- Pivot at the forward end of a steel bait door under a boat. This end also locates the door lengthwise.
- It passes through the door's ear, 1.2 mm thick, then a 0.3 mm gap, then a plastic eye 4 mm thick. Both holes are 3.2 mm.
- Beyond the eye, 20 mm is free.
- 45 N across the pin; the door swings 80 degrees at every drop.
- It must not work loose, yet a dealer takes it out from below, with little room for tools.
- Lake water, sand and bait.
- 4,000 a year.

The stack is 1.2 + 0.3 + 4 = 5.5 mm, and this end has to locate the door. I therefore leave 5.6 mm between the head and a groove for a standard 2.3 mm E-clip. The clip pushes on from the side, which suits the cramped space, and it can't unscrew as the door swings.

A diameter of 3 mm turns freely in the 3.2 mm holes. The load acts over some 2.9 mm between ear and eye, so the bending stress is 45 x 2.9 / 2.65 = 49 MPa, far below what 303 stainless bears. The head is 5.8 mm across and 1.2 thick, so it can't pull through the ear. Past the groove, 1.3 mm of pin backs up the clip, chamfered at its end to find the holes. The pin is turned from bar.

CAD program (build123d, mm):

```python
"""Hinge pin."""

from build123d import *

DOOR_T = 1.2
BLOCK_EYE = 4
AXIAL_PLAY = 0.3
JOINT_PIN_D = 3


def outline(corners, plane=Plane.XY):
    """A polygon through corners (u, v) or (u, v, radius)."""
    with BuildSketch() as sketch:
        with BuildLine():
            Polyline([c[:2] for c in corners], close=True)
        make_face()
        for u, v, radius in (c for c in corners if len(c) > 2 and c[2]):
            fillet(sketch.vertices().sort_by_distance((u, v, 0))[0], radius)
    return plane * sketch.sketch.face()


PIN_HEAD_D, PIN_HEAD, CLIP_GROOVE_D, CLIP_GROOVE, PIN_TIP = 5.8, 1.2, 2.3, 0.65, 1.3  # groove for DIN 6799 2.3
HINGE_GRIP = DOOR_T + AXIAL_PLAY + BLOCK_EYE + 0.1


def joint_pin_profile(grip):
    r, groove, end = JOINT_PIN_D / 2, CLIP_GROOVE_D / 2, grip + CLIP_GROOVE + PIN_TIP
    return [(0, -PIN_HEAD), (PIN_HEAD_D / 2, -PIN_HEAD), (PIN_HEAD_D / 2, 0), (r, 0), (r, grip), (groove, grip), (groove, grip + CLIP_GROOVE), (r, grip + CLIP_GROOVE), (r, end - 0.4), (r - 0.4, end), (0, end)]


profile = joint_pin_profile(HINGE_GRIP)

with BuildPart() as part:
    revolve(outline(profile, Plane.XZ), Axis.Z)

result = part.part
```
